A bearing housing is bolted down on a welded aluminium box tube, 40 wide and 60 high with 4 mm walls, and this part gives each of its bolts a thread and a locating seat in that tube. From the tube's top face upward come a housing foot of 25 mm and an M10 × 60 bolt, ringed by a dowel sleeve of 13 mm diameter and 16 mm length that sits half in each part; a cross pipe of 50 mm diameter runs through the same tube with its centre 36 mm from the nearest bolt's axis. Each position takes up to 5 kN sideways and 10 kN of pull, and 80 are needed a year.

A 4 mm tube wall is too thin for an M10 thread, so I put a solid bush right through the tube, 60 long, and weld it in. It is turned from 6061, which welds to the tube. The seat and the thread can't be finished on the lathe, because the weld runs 3.5 mm from the seat, pulls it out of round and shifts both. The sleeve's 10.5 mm bore leaves the bolt only 0.25 mm all round, so the thread has to stay in line with the seat. Turn the bush solid, weld it in and dress the weld flush so that the housing foot lies flat. Only then drill it, bore and ream the seat to 13 mm and tap the thread, all in one setting of a jig with the housing's bolt spacing. The program below keeps to that order: `blank` is the solid bush for the lathe, `cut` is what comes out of it after welding, and `result` is the bush as finished in the tube.

The cross pipe leaves 11 mm from the bolt's axis, so the bush is 20 in diameter and clears the pipe by 1 mm. That still leaves 3.5 mm of wall round the 13 mm seat.

The seat is 9 deep for the 8 mm of sleeve that enters it, so the sleeve never bottoms. Sideways load presses on it with 5,000 / (13 × 8) = 48 MPa, and the bolt is spared the shear.

The bolt reaches 60 - 25 = 35 mm into the bush. I tap M10 to 38. About 25 mm of thread is engaged, two and a half diameters, which suits aluminium. The tapping hole runs on through the bush.

The part in CadQuery (millimetres):

```python
"""Rear bush."""

import math
import cadquery as cq

DOWEL_D = 13
DOWEL_L = 16
LEAD_IN = 1
KEEL_H = 60
BUSH_D = 20
BUSH_TAP = 38
PITCH = {3: 0.5, 4: 0.7, 5: 0.8, 6: 1, 8: 1.25, 10: 1.5, 12: 1.75, 16: 2}


def tan(angle):
    return math.tan(math.radians(angle))


def turned(profile):
    """A piece revolved about z from its half section (radius, z)."""
    return cq.Workplane("XZ").polyline(profile).close().revolve(360, (0, 0, 0), (0, 1, 0))


DOWEL_SEAT = DOWEL_L / 2 + LEAD_IN


def seat_section(core):
    """The half section of a dowel sleeve's reamed seat, down to a hole of this radius; it ends in the drill's cone."""
    return [(core, -DOWEL_SEAT - (DOWEL_D / 2 - core) * tan(31)), (DOWEL_D / 2, -DOWEL_SEAT), (DOWEL_D / 2, 0)]


length = KEEL_H
mouth = seat_section(5)

core = (10 - PITCH[10]) / 2

# For the lathe: solid, since the weld would spoil a finished seat
blank = cq.Workplane("XY").circle(BUSH_D / 2).extrude(-length)

# Cut after the weld is dressed flush, in one setting: the seat, the thread and its tapping hole
cut = turned([(0, 0), *mouth[::-1], (5, -BUSH_TAP), (core, -BUSH_TAP), (core, -length), (0, -length)])

result = blank.cut(cut)
```
